Each of a robot's six joints has a small pin that stops the motor when power fails: 6000 a year, one design for all.

The datum is a flat deck, z = 0. The pin works in a stepped hole: 8 mm across down to z = -8.5, 7.8 mm to z = -10, then 5 mm on to z = -13.8, open below. A coil spring, 5.4 mm inside and 5.9 mm outside, stands on the step and needs 3.5 mm when squeezed. A screw head on the deck reaches to 3.25 mm from the pin's axis and must end its rise.

Travel is 3 mm. Raised, the pin must cover a steel star at z = 4 to 5.5; lowered, it must clear it by 1 mm. A solenoid's 2 mm rod pushes it down from above with little force, so it may not jam. The star leans on it with 92 N, and strikes it harder first.

Three diameters do the three jobs. The nose, 6 mm across and 6 mm long, stands 0.5 mm above the star when raised and 1 mm below it when lowered. It passes the stop screw's head with 0.25 mm to spare.

The body below is 7.95 mm across, so its shoulder catches under that head and ends the rise. It is 3.5 mm long: with 3 mm of travel and 3.5 mm of spring, that uses the 10 mm bore exactly. The tail, 4.9 mm across and 10.5 mm long, runs inside the spring into the lower hole. Guided at both ends, the pin can't tilt far and jam while it is free. Under the star's 92 N it does stick: friction there alone, at 0.15, is 14 N, and the solenoid pushes with 1.4 N. So the motor must first turn the star back off the pin each time the brake is released.

The star's 92 N at 4.75 mm above the shoulder bends the nose with only 21 MPa, which leaves plenty for the blow. Wear matters more, so it is turned from 42CrMo4, hardened to 50 HRC, and ground on body and tail.

CAD program (build123d, mm):

```python
"""Brake pin."""

from build123d import *

SLIP = 0.05
LEAD_IN = 0.4
PIN_NOSE = (6, 6)
PIN_BODY = (8, 3.5)
PIN_TAIL = (5, 10.5)


def chamfered(profile):
    """Corners (r, z) of a profile, in which (r, z, c) is a corner with a chamfer c, and (r, z, c, "round") a square one with a fillet c."""
    out = []
    for before, corner, after in zip(profile[-1:] + profile[:-1], profile, profile[1:] + profile[:1]):
        here = Vector(corner[:2])
        out += [here + (Vector(p[:2]) - here).normalized() * corner[2] for p in (before, after)] if len(corner) > 2 else [here]
    return [(p.X, p.Y) for p in out]


def half_section(profile):
    section = Face(Wire.make_polygon([(r, 0, z) for r, z in chamfered([p[:2] if "round" in p else p for p in profile])]))
    for r, z, radius, _ in (p for p in profile if "round" in p):
        section = section.fillet_2d(radius, section.vertices().sort_by_distance((r, 0, z))[:1])
    return section


def brake_pin_profile(stock=0):
    """Tail, body and nose; the shoulder that meets the stop screw is at 0."""
    tail, body, nose, end = PIN_TAIL[0] / 2 - SLIP + stock, (PIN_BODY[0] - SLIP) / 2 + stock, PIN_NOSE[0] / 2, -PIN_BODY[1] - PIN_TAIL[1]
    return [(0, end), (tail, end, LEAD_IN), (tail, -PIN_BODY[1]), (body, -PIN_BODY[1], 0.3), (body, 0), (nose, 0), (nose, PIN_NOSE[1], 0.3), (0, PIN_NOSE[1])]


profile = brake_pin_profile()

with BuildPart() as piece:
    revolve(half_section(profile), Axis.Z)

result = piece.part
```
